A light stand's three legs hang from one hub, which slides on the column to fold them and locks to hold them open. Heights are from the leg pivots, radii from the column's axis.

- Column: aluminium tube, 28.6 mm outside, within 0.05 mm.
- Legs: 19.05 mm tubes, 120 degrees apart, on M5 screws at a radius of 30 mm. With their side bushes they are 21.05 mm across. They end 7 mm above the pivots and swing from 1 to 49 degrees off the column.
- Locked with 1 N m, the hub must hold 70 N along the column. Locking must not stiffen or loosen a leg.
- The lock is worked by one M5 wing knob, with 46.5 mm of thread beyond its 10 mm washer.
- A collar on the column comes within 55 mm above the pivots.
- Make 10,000 a year, in black.

Three forks round a bore make a natural die casting, in A380 with the forks open downward. The cheeks are then milled parallel, 21.15 mm apart, because cast draft would let the legs wobble.

The bore is 28.75 mm, and a 2 mm slit runs out through one fork. The clamp bolt crosses that fork 10 mm above the pivots, between boss faces 41 mm apart. It clears the end of the folded leg by 0.7 mm.

Closing the slit would pinch that leg, so the fork's far cheek stands 1.5 mm further off. Its hole is 8.1 mm and slides on a sleeve round the pivot screw, which holds the leg to the near cheek alone.

At 1 N m the bolt pulls with about 1,000 N. At a friction of 0.15 on two halves that holds 300 N, less the force to close the casting. A test must confirm the remainder.

The part in FreeCAD (millimetres):

```python
"""Hub. Slit through the fork along +x; the knob's bolt passes over that leg's end and draws the hub onto the column.
That leg's nut bears on a sleeve on which the far cheek slides, so pivot and clamp leave each other free."""

from math import cos, hypot, radians, sin, tan

import FreeCAD as App
import Part
from FreeCAD import Vector

BASE_D = 28.6
LEG_D = 19.05
SLIDE_PLAY = 0.15
EDGE = 0.5
CLEARANCE, PIVOT_HOLE = {4: 4.5, 5: 5.5}, {4: 4.1, 5: 5.1}
FLATS = {4: 7, 5: 8}
POCKET_PLAY = 0.25  # of a nut in its pocket
NUT_SUNK, NUT_CORNER = 4, 2.5  # a knob's nut is pressed in, and bites 0.2 into its pocket's round corners
SLIT = 2
ROUND = 1
MOUTH = 0.3
CORE_DRAFT = 3
PIVOT_R = 30
HUB_TOP, HUB_H, HUB_DRAFT, HUB_ROUND, WAIST_R = 17, 26, 1, 1.5, 30
FORK_W, FORK_END, FORK_ROUND, ROOF = 28, 39.5, 8, 2.5
FORK_CORE, FORK_BACK, FORK_DRAFT = 19.2, 17.8, 2.1  # the forks as cast, under their roofs
CHEEK_BACK, CHEEK_TOP, CHEEK_ROUND = 18.5, 8, 5.5  # how far their cheeks are milled parallel
CLAMP_ROOM = 1.5  # the slit fork's far cheek stands off its leg by more than the knob draws it in
HUB_CLAMP_X, HUB_CLAMP_Z, HUB_BOSS_D, HUB_BOSS_Y = 21.5, 10, 12, 20.5
PIVOT_PLAY = 0.05  # on each side of a leg, until the lock nut is set for a light drag
BUSH_T = 1
SLEEVE_HOLE = 8.1
LEGS = {"right": 0, "rear": 120, "front": 240}
BUSH_Y = LEG_D / 2 + BUSH_T
FORK_GAP = 2 * (BUSH_Y + PIVOT_PLAY)
FORK_ROOMS = dict(zip(LEGS.values(), (CLAMP_ROOM, 0, 0)))
X, Y, Z = Vector(1, 0, 0), Vector(0, 1, 0), Vector(0, 0, 1)


def facing(x, y, z, side=1):
    """The place on the +y side (1) or the -y side (-1) of a piece, looking away from it."""
    return App.Placement(Vector(x, side * y, z), App.Rotation(X, -90 * side))


def edges_at(shape, z):
    """The edges that lie at a height, the innermost first."""
    edges = [edge for edge in shape.Edges if abs(edge.CenterOfMass.z - z) < 0.001]
    return sorted(edges, key=lambda edge: hypot(edge.CenterOfMass.x, edge.CenterOfMass.y))


def boss_radius(y):
    return HUB_BOSS_D / 2 + (HUB_BOSS_Y - abs(y)) * tan(radians(FORK_DRAFT))


def at_boss_root(edge):
    """Whether an edge runs where a boss meets the fork's side."""
    return all(
        abs(p.y) < HUB_BOSS_Y - EDGE
        and abs(hypot(p.x - HUB_CLAMP_X, p.z - HUB_CLAMP_Z) - boss_radius(p.y)) < 0.01
        for p in (vertex.Point for vertex in edge.Vertexes)
    )


def round_hexagon(reach, corner, z):
    """A hexagon whose round corners are centred at a distance from its middle."""
    corners = []
    for turn in range(0, 360, 60):
        centre = Vector(reach * cos(radians(turn)), reach * sin(radians(turn)), z)
        corners.append(
            [
                centre + Vector(corner * cos(radians(a)), corner * sin(radians(a)), 0)
                for a in (turn - 30, turn, turn + 30)
            ]
        )
    edges = []
    for points, following in zip(corners, corners[1:] + corners[:1]):
        edges.append(Part.Arc(*points).toShape())
        edges.append(Part.LineSegment(points[2], following[0]).toShape())
    return Part.Wire(edges)


def nut_pocket(d, corner=EDGE):
    """A hexagon pocket on z = 0 that keeps a nut from turning."""
    reach = (FLATS[d] + POCKET_PLAY - 2 * corner) / 2 / cos(radians(30))
    flare = 2 * d * tan(radians(CORE_DRAFT))
    return Part.makeLoft(
        [round_hexagon(reach, corner, 0), round_hexagon(reach, corner + flare, 2 * d)], True, True
    )


def cored_pocket(length, width, angle):
    """A pocket under a roof at z = 0, open downward."""
    flare = HUB_H * tan(radians(angle))
    x, y = length / 2, width / 2
    pocket = Part.makeWedge(
        -x - flare, -HUB_H, -y - flare, -y, -x, x + flare, 0, y + flare, y, x
    ).rotated(Vector(), X, 90)
    return pocket.makeFillet(ROUND, [edge for edge in pocket.Edges if edge.CenterOfMass.z > 0.001 - HUB_H])


def waist_x(near, far):
    """How far out along a fork its side runs into the waist, from the half widths of the two forks there."""
    return (far + WAIST_R - (near + WAIST_R) / 2) / cos(radians(30))


def star(z, inset):
    """The outline of the forks and of the waists between them, moved in."""
    half, end, waist = FORK_W / 2, FORK_END - inset, WAIST_R + inset
    rooms = list(FORK_ROOMS.values())
    forks = []
    for (turn, room), next_room in zip(FORK_ROOMS.items(), rooms[1:] + rooms[:1]):
        left_x = waist_x(half, half + next_room)
        points = [
            (waist_x(half + room, half), inset - half - room),
            (end, inset - half - room),
            (end, half - inset),
            (left_x, half - inset),
            (left_x - waist * sin(radians(30)), half + WAIST_R - waist * cos(radians(30))),
        ]
        forks.append([App.Rotation(Z, turn).multVec(Vector(x, y, z)) for x, y in points])
    edges = []
    for points, following in zip(forks, forks[1:] + forks[:1]):
        edges += [Part.LineSegment(a, b).toShape() for a, b in zip(points[:3], points[1:4])]
        edges.append(Part.Arc(points[3], points[4], following[0]).toShape())
    return Part.Wire(edges)


def hub_blank():
    """The hub's outside, with its forks and the bosses for the knob's washer and nut."""
    foot = HUB_TOP - HUB_H
    blank = Part.makeLoft([star(HUB_TOP, 0), star(foot, HUB_H * tan(radians(HUB_DRAFT)))], True, True)
    blank = blank.makeFillet(FORK_ROUND, edges_at(blank, foot)[-3:])
    blank = blank.makeFillet(HUB_ROUND, edges_at(blank, HUB_TOP) + edges_at(blank, foot)[:3])

    bosses = []
    for side in (1, -1):
        boss = Part.makeCone(boss_radius(0), HUB_BOSS_D / 2, HUB_BOSS_Y)
        boss.Placement = facing(HUB_CLAMP_X, 0, HUB_CLAMP_Z, side)
        bosses.append(boss)
    blank = blank.fuse(bosses)
    blank = blank.makeFillet(EDGE, [edge for edge in blank.Edges if at_boss_root(edge)])

    pocket = nut_pocket(5, NUT_CORNER)
    pocket.Placement = facing(HUB_CLAMP_X, HUB_BOSS_Y - NUT_SUNK, HUB_CLAMP_Z, -1)
    blank = blank.cut(pocket)
    for turn, room in FORK_ROOMS.items():
        blank = blank.cut(
            cored_pocket(2 * (FORK_END - FORK_BACK), FORK_CORE + room, FORK_DRAFT)
            .translated(Vector(FORK_END, -room / 2, HUB_TOP - ROOF))
            .rotated(Vector(), Z, turn)
        )
    return blank


bore = (BASE_D + SLIDE_PLAY) / 2
bottom = HUB_TOP - HUB_H
profile = Part.makePolygon(
    [
        Vector(0, 0, bottom),
        Vector(bore + MOUTH, 0, bottom),
        Vector(bore, 0, bottom + MOUTH),
        Vector(bore, 0, HUB_TOP - MOUTH),
        Vector(bore + MOUTH, 0, HUB_TOP),
        Vector(0, 0, HUB_TOP),
        Vector(0, 0, bottom),
    ]
)
hub = hub_blank().cut(Part.Face(profile).revolve(Vector(), Z, 360))
for turn, room in FORK_ROOMS.items():
    cheeks = Part.makeBox(
        2 * (FORK_END - CHEEK_BACK),
        FORK_GAP + room,
        HUB_H,
        Vector(CHEEK_BACK, -FORK_GAP / 2 - room, CHEEK_TOP - HUB_H),
    )
    cheeks = cheeks.makeFillet(CHEEK_ROUND, [edge for edge in cheeks.Edges if edge.BoundBox.ZLength > 1])
    hub = hub.cut(cheeks.rotated(Vector(), Z, turn))
for turn in LEGS.values():
    pivot = Part.makeCylinder(PIVOT_HOLE[5] / 2, FORK_W, Vector(PIVOT_R, -FORK_W / 2, 0), Y)
    hub = hub.cut(pivot.rotated(Vector(), Z, turn))
hub = hub.cut(Part.makeCylinder(SLEEVE_HOLE / 2, FORK_W, Vector(PIVOT_R, 0, 0), -Y))
hub = hub.cut(Part.makeCylinder(CLEARANCE[5] / 2, 2 * FORK_W, Vector(HUB_CLAMP_X, -FORK_W, HUB_CLAMP_Z), Y))
hub = hub.cut(Part.makeBox(2 * FORK_END, SLIT, 2 * HUB_H, Vector(0, -SLIT / 2, -HUB_H)))  # the slit

result = hub
Part.show(result)
```
